Side plates and head plates of a toy spider lie flat against hollow blocks, and something hidden has to hold each pair together.

Take the plane where the two touch as zero:
- On one side is a plate 6 mm thick, with a 6.4 mm bore and a recess 7.8 mm wide and 2 mm deep at both faces.
- On the other is a block's wall, with a like recess that narrows to 7.3 mm at 2 mm depth, then the 6.4 mm bore to 4 mm, then a cavity. From one side a 6.4 mm cross hole, its axis 6 mm from the plane, breaks into this bore and takes away about 100° of its inner edge.
- A second joint may enter the block from the opposite side, so nothing may reach past 6 mm.
- The joint must have no play, and either end may go into either piece.
- When the toy is dragged sideways with a hand on the middle of its back, the plate pulls on it with about 20 N.
- A child pushes it in with at most 20 N and can take it out again.

A million are needed each year.

Either end has to fit either piece, so the pin is the same on both sides of the joint plane. Two facing recesses leave 4 mm of room. A collar 7.1 mm wide and 3.9 mm long lies in them, fits the block's recess down to its 7.3 mm floor and stops the pin in the middle.

Each 6.45 mm shank ends 5.9 mm from the plane, so two pins in one block do not meet. Its lips catch by 0.3 mm at 4 mm depth, with a flank 65° from the axis to resist the 20 N pull. The estimated release is 26 to 33 N, still to be tested. It holds only with the lips square to the block's cross hole. A lip turned toward that hole finds no edge to catch, and the other alone lets go at about 13 to 16.5 N, short of the 20 N. Nothing on the pin sets its turn, so the building instructions must show it; the fingers of both ends are in line, and the free end shows how the hidden one lies.

There is little length to spring in. Two fingers, 2.6 mm wide and 0.85 mm thick, are therefore freed almost from the joint plane, and the collar is cut away beside them. The rest of the shank stays stiff and carries the side load.

Acetal is injection moulded in a mould split along the axis, with a core slide from each end.

The model, in build123d:

```python
"""Link pin. Joins a flat piece to a block; its collar lies in the two recesses, and leaves the fingers free"""

from functools import cache
from math import radians, tan
from build123d import *

PITCH = 12
THICK = 6
BORE_D = 6.4
RECESS_DEPTH = 2
DRAFT = 0.5
GRIP_D = 6.45  # takes up the play in the pin hole; the lips do the holding
END_PLAY = 0.3  # of running pins
GAP = END_PLAY / 3
HOLLOW_D = 4.5
LIP_D = 7
LIP_LAND = 0.2
LIP_ARC = 56
PEG_FLANK = 45  # degrees from the axis, on the side that catches
PIN_FLANK = 65  # steeper where wheel, flank or neck pries
TIP_CHAMFER = 0.3
TIP_BACK = 0.1
FINGER_WIDTH = 2.6
FINGER_SLOT = 0.8
FINGER_ROOT_R = 0.3
CROSS_WEB = 1.2
LINK_FINGER = (0.4, 0.85)
COLLAR_D = 7.1  # link pin
COLLAR_LENGTH = 2 * RECESS_DEPTH - GAP  # stops on the ledge of a plate and of a block alike
SIDES = (-1, 1)


@cache
def snap_end(shank_d, layers, play, flank=PEG_FLANK, lip_d=LIP_D):
    """A shank along +z through so many flat pieces, with a ramped lip that catches in the last one's recess."""
    catch, tip = layers * THICK - RECESS_DEPTH + play, layers * THICK - TIP_BACK
    foot, crest = (catch + (d - BORE_D) / 2 / tan(radians(flank)) for d in (shank_d, lip_d))
    nose, root = tip - TIP_CHAMFER, shank_d / 2 - TIP_CHAMFER
    with BuildPart() as end:
        with BuildSketch(Plane.YZ):
            Polygon((0, 0), (shank_d / 2, 0), (shank_d / 2, nose), (root, tip), (0, tip), align=None)
        revolve(axis=Axis.Z)
        # Two narrow lips, which pass the bore when the fingers give
        for side in SIDES:
            with BuildSketch(Plane.XZ.rotated((0, 0, 90 - 90 * side - LIP_ARC / 2))):
                Polygon((root, foot), (shank_d / 2, foot), (lip_d / 2, crest), (lip_d / 2, crest + LIP_LAND), (shank_d / 2, nose), (root, nose), align=None)
            revolve(axis=Axis.Z, revolution_arc=LIP_ARC)
    return end.part


@cache
def hollow(mouth, bottom, diameter=HOLLOW_D):
    """The drafted core of a pin, from its mouth to its bottom along z."""
    with BuildPart() as core:
        with BuildSketch(Plane.XY.offset(mouth)):
            Circle(diameter / 2)
        extrude(amount=bottom - mouth, taper=DRAFT)
    return core.part


@cache
def finger_core(shank_d, tip, web_end, root, thickness):
    """What is cored out of a shank to free two fingers, at +x and -x. The cross web runs along y, and above it the tip is a tube that the slots part into two fingers and two pads."""
    with BuildPart() as core:
        with BuildSketch(Plane.XY.offset(tip)):
            Rectangle(shank_d - 2 * thickness, FINGER_WIDTH + 2 * FINGER_SLOT)
            with GridLocations(0, FINGER_WIDTH + FINGER_SLOT, 1, 2):
                Rectangle(PITCH, FINGER_SLOT)
            Rectangle(CROSS_WEB, PITCH, mode=Mode.SUBTRACT)
        extrude(amount=root - tip, taper=DRAFT)
        fillet(core.edges().group_by(Axis.Z)[0], FINGER_ROOT_R)
        add(hollow(tip, web_end))
    return core.part


def link_pin_core():
    return finger_core(GRIP_D, THICK, COLLAR_LENGTH / 2, *LINK_FINGER)


with BuildPart() as pin:
    add(snap_end(GRIP_D, 1, 0, PIN_FLANK))
    with BuildSketch():
        Circle(COLLAR_D / 2)
        Rectangle(PITCH, FINGER_WIDTH + FINGER_SLOT, mode=Mode.SUBTRACT)
    extrude(amount=COLLAR_LENGTH / 2)
    add(link_pin_core(), mode=Mode.SUBTRACT)
    mirror(about=Plane.XY)

result = pin.part
```
